A rope hoist has its motor, drum and reducer in line, and a welded housing carries them between two upright ends. Each end holds one unit by a 240 mm spigot and a flange up to 350 mm across and 12 mm thick, with four M10 x 25 screws on a 305 mm circle at 45 degrees; the two flange faces must be parallel and 520 mm apart. From the drum's axis, a foot plate lies 283 mm below, a fixed 16 mm rod passes 150 mm below, and the housing's curved shell has a 190 mm outer radius. The reducer's torque is 1.1 kN m, 1.65 kN m at peak. Twenty ends are needed a year.

What matters is that both spigots line up after the housing has been welded. So the end is a plain 15 mm S235 plate, laser-cut with its bore undersize, and both ends are bored to 240 mm and faced in line once welded. The facing is 352 mm across, just over the larger flange, and 1 mm deep. It leaves 14 mm for the M10 threads, of which the screws use 13.

At peak torque each screw takes 1,650 / 0.1525 / 4 = 2.7 kN across, which the flange's friction must hold alone, as a round spigot can turn in its bore. An M10 screw of class 8.8, tightened to 25 kN, holds 25 x 0.15 = 3.75 kN, which is enough.

The outline is a 200 mm radius above the axis, which leaves a 10 mm ledge outside the shell for its weld, and straight sides down to a flat base on the foot. A 16.5 mm hole takes the rod. Four 9 mm holes near the lower corners hold the plate for machining, outside the faced area.

The part in build123d (millimetres):

```python
"""Hoist end plate."""

import math
from build123d import *

CAR_TOP = 4295
HOIST_Z = 4610
HOIST_R = 200
HOIST_T = 15
HOIST_FACING = (352, 1)  # the flange seats are faced and bored in line after welding
HOIST_CLAMPS = [(s * 170, y) for s in (-1, 1) for y in (-140, -245)]  # holes that hold the plate for this
HOIST_SPIGOT = 240
HOIST_CIRCLE = 305
HOIST_SCREWS = 4
FOOT_T = 12
BEARER_T = 20
GUIDE_ROD_D, GUIDE_ROD = 16, (0, -150)
CUT = Mode.SUBTRACT
BASE = (Align.CENTER, Align.CENTER, Align.MIN)


def circle_of(diameter, count, start=90):
    turns = [math.radians(start + 360 * k / count) for k in range(count)]
    return [(diameter / 2 * math.cos(t), diameter / 2 * math.sin(t)) for t in turns]


def holes(points, diameter, top, bottom=0):
    with Locations(*[(x, y, bottom) for x, y in points]):
        Cylinder(diameter / 2, top - bottom, align=BASE, mode=CUT)


drop = HOIST_Z - CAR_TOP - BEARER_T - FOOT_T
with BuildPart() as part:
    with BuildSketch():
        with BuildLine():
            Polyline((-HOIST_R, 0), (-HOIST_R, -drop), (HOIST_R, -drop), (HOIST_R, 0))
            ThreePointArc((HOIST_R, 0), (0, HOIST_R), (-HOIST_R, 0))
        make_face()
    extrude(amount=HOIST_T)
    holes([(0, 0)], HOIST_SPIGOT, HOIST_T)
    holes(circle_of(HOIST_CIRCLE, HOIST_SCREWS, 45), 10, HOIST_T)
    holes([GUIDE_ROD], GUIDE_ROD_D + 0.5, HOIST_T)
    holes(HOIST_CLAMPS, 9, HOIST_T)
    holes([(0, 0)], HOIST_FACING[0], HOIST_T, HOIST_T - HOIST_FACING[1])

result = part.part
```
